An outdoor equipment lid is shut by a turning cam, 20 mm wide, that swings under a fixed catch and pulls the lid down on its gasket. Design the catch; 300 a year.

Take the datum midway between its two screws, with y toward the cam's pivot. The plastic rim above offers M4 threads at x ±20, opening downward, and four ribs at x ±4 and ±12, between y 9 and 22.5, on which the catch can bear. The pivot is at y 60.5 and the cam reaches 42 mm from it. The cam's ramps slide on the catch's underside, 3 mm below the ribs.

The lid's opening begins at y 23; don't reach past y 35, or hands will catch on it. Somebody will lift the robot by the latch: allow 300 N upward. Rain gets in while the lid is open.

The cam's tip comes to y 18.5, so the catch must reach well beyond that. I end it at 31, which gives 12.5 mm of overlap and stays short of the limit.

The pull is upward, so it presses the plate on the ribs. At the nose's edge it lies 8.5 mm beyond them, so the plate tips on their ends and pulls on the screws, 22.5 mm behind: 300 N × 8.5 / 22.5 is 113 N, or 57 N each, which is little for an M4 thread, even in plastic. What bends is the nose beyond the ribs: 300 N × 8.5 mm on a section 38 wide and 3 thick is 45 MPa.

The ramps rub on it and water reaches it, so a coating would wear through. Stainless 304 needs none. It is laser-cut from 3 mm sheet, the distance given between ribs and cam, and tumbled to take off the edge.

From 58 mm at the screws it tapers to 24 mm at the nose, a little wider than the cam. All outside corners are rounded 4 mm for the hands that pass.

The model, in CadQuery:

```python
"""Latch keeper. Its origin lies between its screws"""

import cadquery as cq

CLEAR = {3: 3.4, 4: 4.5, 5: 5.5, 6: 6.6}  # ISO 273 clearance holes
KEEPER_Y, KEEPER_SCREW_X, KEEPER_W, KEEPER_EDGE, KEEPER_T = -181, 20, 58, -150, 3

reach = KEEPER_EDGE - KEEPER_Y
keeper = (
    cq.Workplane("XY")
    .polyline([(-KEEPER_W / 2, -8), (KEEPER_W / 2, -8), (KEEPER_W / 2, 10), (12, reach), (-12, reach), (-KEEPER_W / 2, 10)])
    .close()
    .extrude(KEEPER_T)
    .edges("|Z")
    .fillet(4)
)
screws = (
    cq.Workplane("XY")
    .rarray(2 * KEEPER_SCREW_X, 1, 2, 1)
    .circle(CLEAR[4] / 2)
    .extrude(KEEPER_T)
)

result = keeper.cut(screws)
```
